Vacuum has to leave a robot's turning skirt under its lower rim and continue in a free outside loop. This part joins the two tubes and anchors the loop.

- Both tubes are 3.2 mm outside and 2 mm inside. The inner one is PA12, the outer one polyurethane. They carry -50 kPa.
- A bar inside the skirt, 18 mm long, can be drilled lengthwise. The line available is tangential, 57.5 mm from the turning axis and 13 mm above the rim, midway between screws 12 mm apart in height.
- Seen from outside, the inner tube arrives at the bar's right end.
- The outer tube must start left of the bar, 3.5 mm below the rim, level, and pointing outward 30 degrees to the left of the radius through the bar's middle.
- The skirt's inside radius is 62 mm. A fixed lid lies 9 mm below the rim.
- The loop tugs lightly at every move.
- Clean room; 60 a year.

The way down beside the bar lies only 3 mm inside the skirt, too close for a bought elbow, so I bend a capillary. It is 304, 2.4 outside with 0.3 wall, which leaves a 1.8 bore. The 2 mm tubes stretch over it by a fifth and grip without clamps; the PA12 one is warmed at its end to go on.

The first straight is 24 long. It fills the 18 mm bar, where it is glued, and leaves 5.5 for the inner tube. The long glued length takes the loop's tugging.

Just beyond the bar the pipe bends down at R4, runs 8.5 straight, and bends level again at R4. The second bend is rotated 120 degrees about the pipe, which gives the outlet its 30 degree lead. A last 5 mm straight holds the outer tube. There the stretched tube passes about 1.8 under the rim and 3.8 above the lid. Both bends share one radius, so one former makes them.

The part in CadQuery (millimetres):

```python
"""Skirt pipe. The origin is its end in the inner tube; seen from outside the skirt, x runs left through the bar, y down and z toward the viewer."""

import cadquery as cq

PIPE_WALL = 0.3
# d, r, end, legs: a capillary that starts along x and bends toward y; each leg is a straight, a turn about it, and a bend
SKIRT_PIPE = (2.4, 4, 5, [(24, 0, 90), (8.5, 120, 90)])


def spun(angle):
    return cq.Location((0, 0, 0), (0, 0, 1), angle)


def position(place):
    return cq.Vector(*place.toTuple()[0])


def pipe_line(r, end, legs):
    """A pipe's centre line."""
    edges, here = [], cq.Location()
    for feed, turn, bend in [*legs, (end, 0, 0)]:
        start = here * cq.Location((feed, 0, 0))
        edges.append(cq.Edge.makeLine(position(here), position(start)))
        if bend:
            centre = start * cq.Location((0, 0, 0), (1, 0, 0), turn) * cq.Location((0, r, 0))
            arc = [centre * spun(a) * cq.Location((0, -r, 0)) for a in (0, bend / 2, bend)]
            edges.append(cq.Edge.makeThreePointArc(*[position(place) for place in arc]))
            here = arc[2]
    return cq.Wire.assembleEdges(edges)


d, r, end, legs = SKIRT_PIPE

result = (
    cq.Workplane("YZ")
    .circle(d / 2)
    .circle(d / 2 - PIPE_WALL)
    .sweep(pipe_line(r, end, legs))
)
```
